A survey drone finds its heading from two satellite receivers held well out from the body. This arm carries the left one, seen from the front, with a downward strobe beneath it.

From the centre of the body's side pad, x outward, y rearward, z up, in mm:
- Pad 48 × 50, M3 threads at y ±16, z 0.
- Data socket in the pad at y 14, z 14.5. A lead with a 4.15 × 8.75 plug runs from it to the receiver, under cover. A foam seal round the socket, 12.4 wide and 17 high, presses on the foot.
- Receiver 34.8 × 52.7 × 12.9, centred at x 85.75, y −3.7, top at z 40. A 6.35 mm antenna stud rises 8.2 at y −14, of which the antenna and its O-ring need 6.2. One M2.5 screw from above at x 81.75, y 8.
- A clear lens and 2 mm gasket, squeezed to 1.4, close the underside at z 19; screws at (70, 25.3), (101.5, 25.3) and (70, −37.2).
- Another antenna hangs beyond y 38.
- IP54; 100 a year.

The covered lead decides the process. Its duct climbs from z 14.5 at the pad to 27.5 at the pod inside a slender strut, which is simple to sinter in PA12 and awkward to machine. The duct is 6 × 10.6 mm, so the plug passes through it. The lead must be drawn in before the receiver is fitted, which leaves only 4.9 mm of the duct's height open at the pod.

The pod is a box open below, with 1.6 mm walls: 38.5 mm outside leaves 35.3 for a receiver 34.8 wide. Only the slanting front wall differs: it grows from 1.3 mm near the struts to 1.9 at the outer end. The roof is 2 mm thick, which leaves the stud the 6.2 mm it needs above. Below the receiver there is depth for the strobe and a loop of lead.

Two struts with a window between them join pod and foot. Together they span about 40 mm at the foot and 23 at the pod, since the bending grows toward the body. The foot is 10 mm thick, with the screw heads sunk to 5 mm from the pad. Small collars round the lens screws stand 1.4 mm below the rim and set the gasket's squeeze.

CAD program (CadQuery, mm):

```python
"""Left outrigger. It is drawn with x outward from the pad's centre, then mirrored, so the finished part points along -x."""

import cadquery as cq

CLEAR = {2: 2.4, 2.5: 2.9, 3: 3.4, 4: 4.5, 5: 5.2}  # clearance holes
TAPPING_HOLE, HEAD_ROOM = 1.7, 6.2  # for tapping screws 2.2, and for the heads of cap screws M3
GASKET_GAP = 1.4
PAD_W = 48
PAD_SCREW = 16
PAD_SEAT = 5
SMA_HOLE = 6.6
POD_X, POD_W, POD_Y, POD_SLANT, POD_TOP, POD_H, POD_WALL = 66.5, 38.5, (-41.5, 28.5), 7, 42, 23, 1.6
ROOT_W, ROOT_Z = 10, (-12, 14)  # the foot on the side pad
STRUT_PLAN = [(0, PAD_W / 2), (15, 19, 20), (POD_X - 1, 19), (POD_X + 1, 21), (POD_X + 1, -7), (POD_X - 1, -4), (12, -18, 15), (0, -PAD_W / 2)]
STRUT_WINDOW = [(ROOT_W, 9, 2), (ROOT_W, -10, 2), (60, 4.5, 1), (60, 9, 1)]
STRUT_SIDE = [(0, ROOT_Z[0]), (ROOT_W, ROOT_Z[0], 3), (ROOT_W, 9, 6), (POD_X - 1, POD_TOP - POD_H + GASKET_GAP), (POD_X + 1, POD_TOP - POD_H + GASKET_GAP), (POD_X + 1, 36), (0, 25)]
POD_MIDDLE = POD_X + POD_W / 2
ANTENNA_Y = -14
POD_SCREW = (-4, 8)
LENS_SCREWS, LENS_COLLAR = [(70, 25.3), (101.5, 25.3), (70, -37.2)], 3.4
DUCT = ((0, 14, 14.5), (68.1, 14, 27.5))
DUCT_SIZE = (6, 10.6)


def posts(d, spots, z0, z1):
    """Upright cylinders at each of the spots."""
    return cq.Workplane("XY", origin=(0, 0, z0)).pushPoints(spots).circle(d / 2).extrude(z1 - z0)


def outline(points):
    """A polygon; a third number rounds that corner."""
    points = list(points)
    if sum(a[0] * b[1] - a[1] * b[0] for a, b in zip(points, points[1:] + points[:1])) < 0:
        points.reverse()
    sketch = cq.Sketch().polygon([p[:2] for p in points + points[:1]])
    for x, y, radius in [p for p in points if len(p) == 3]:
        sketch = sketch.reset().vertices(cq.selectors.NearestToPointSelector((x, y, 0))).fillet(radius)
    return sketch.reset()


def pod_outline(inset=0):
    x0, x1, (y0, y1) = POD_X + inset, POD_X + POD_W - inset, (POD_Y[0] + inset, POD_Y[1] - inset)
    return outline([(x0, y0, 2.5 - inset), (x1, y0 + POD_SLANT, 2.5 - inset), (x1, y1, 4.5 - inset), (x0, y1, 4.5 - inset)])


def make_right_outrigger():
    low = POD_TOP - POD_H
    rim = low + GASKET_GAP
    struts = (
        cq.Workplane("XY").placeSketch(outline(STRUT_PLAN)).extrude(POD_TOP)
        .cut(cq.Workplane("XY").placeSketch(outline(STRUT_WINDOW)).extrude(POD_TOP))
        .intersect(cq.Workplane("XZ").placeSketch(outline(STRUT_SIDE)).extrude(PAD_W, both=True))
    )
    foot = (
        cq.Workplane("XY", origin=(0, 0, ROOT_Z[0]))
        .polyline([(0, PAD_W / 2), (ROOT_W, 20.5), (ROOT_W, -19), (0, -PAD_W / 2)]).close()
        .extrude(ROOT_Z[1] - ROOT_Z[0])
    )
    pod = (
        cq.Workplane("XY", origin=(0, 0, rim)).placeSketch(pod_outline()).extrude(POD_TOP - rim)
        .faces(">Z").edges().fillet(1)
    )
    hollow = cq.Workplane("XY", origin=(0, 0, low)).placeSketch(pod_outline(POD_WALL)).extrude(POD_H - 2)
    section = cq.Sketch().rect(*DUCT_SIZE).vertices().fillet(1).reset()
    duct = (
        cq.Workplane("YZ")
        .placeSketch(*[section.moved(cq.Location(cq.Vector(y, z, x))) for x, y, z in DUCT])
        .loft()
    )
    pad_screws = [(PAD_SCREW, 0), (-PAD_SCREW, 0)]
    return (
        pod.union(struts)
        .union(foot)
        .cut(hollow)
        .union(posts(4.8, LENS_SCREWS, rim, POD_TOP - 2))
        .union(posts(LENS_COLLAR, LENS_SCREWS, low, rim))  # these set the gasket's squeeze
        .cut(posts(TAPPING_HOLE, LENS_SCREWS, low, low + 6.5))
        .cut(posts(SMA_HOLE, [(POD_MIDDLE, ANTENNA_Y)], low, POD_TOP))
        .cut(posts(CLEAR[2.5], [(POD_MIDDLE + POD_SCREW[0], POD_SCREW[1])], low, POD_TOP))
        .cut(duct)
        .cut(cq.Workplane("YZ").pushPoints(pad_screws).circle(CLEAR[3] / 2).extrude(12))
        .cut(cq.Workplane("YZ", origin=(PAD_SEAT, 0, 0)).pushPoints(pad_screws).circle(HEAD_ROOM / 2).extrude(12 - PAD_SEAT))
    )


result = make_right_outrigger().mirror("YZ")
```
